- On a track drive's shaft, keep the inner rings of two ball bearings apart and pass end thrust from one to the other.
- Datum: the face of the inboard bearing that looks toward the track.
- The outboard bearing starts 38 mm from there.
- Shaft diameter between them: 25.01 mm.
- The inner rings' faces reach 32 mm diameter on the inboard bearing and 33.6 mm on the outboard one. Nothing may touch the outer rings or seals.
- The fixed housing around the shaft is bored 42 mm.
- Outward thrust: take 1 kN. Half the weight of the 150 kg vehicle pushing sideways is 0.74 kN; the rest is margin.
- Turns with the shaft, behind a lip seal. Yearly need: 40.

Length is what matters here, because this piece sets where the inboard ring sits. It is a plain sleeve, 38 mm long, turned from C45 tube and parted off. The bore and the front face are cut in one clamping, so they are square to each other. Parting leaves the other face rough and slightly dished: part the sleeve 0.5 mm too long, turn it round in soft jaws, then face that end to length and chamfer it.

The outside is 31 mm, so the faces bear only on the inner rings, 0.5 mm inside the smaller ring's edge, and clear the housing by 5.5 mm all round. The 25.2 mm bore slides over the shaft by hand with about 0.2 mm of play; it needn't centre anything precisely.

Inside its chamfers each face has π/4 × (30.4² − 25.8²) = 203 mm², so 1 kN gives only 5 MPa. The small 0.3 mm chamfers take off the burrs and help the sleeve on to the shaft. Zinc plating protects it in storage and against any water that passes the seal.

CAD program (OpenSCAD, mm):

```openscad
// Drive spacer.

$fn = 96;

// Bearings: bore, outside, width
float_bearing = [25, 47, 12];
float_bearing_at = 8;
drive_bearing = [25, 52, 15];
drive_bearing_at = 58;

drive_spacer_at = float_bearing_at + float_bearing[2];
outside = 31;
bore = drive_bearing[0] + 0.2;
length = drive_bearing_at - drive_spacer_at;
chamfer = 0.3;

// The half section of the ring about Z, with all four corners chamfered
module section() {
    polygon([
        [bore / 2, chamfer],
        [bore / 2 + chamfer, 0],
        [outside / 2 - chamfer, 0],
        [outside / 2, chamfer],
        [outside / 2, length - chamfer],
        [outside / 2 - chamfer, length],
        [bore / 2 + chamfer, length],
        [bore / 2, length - chamfer]
    ]);
}

rotate_extrude() section();
```
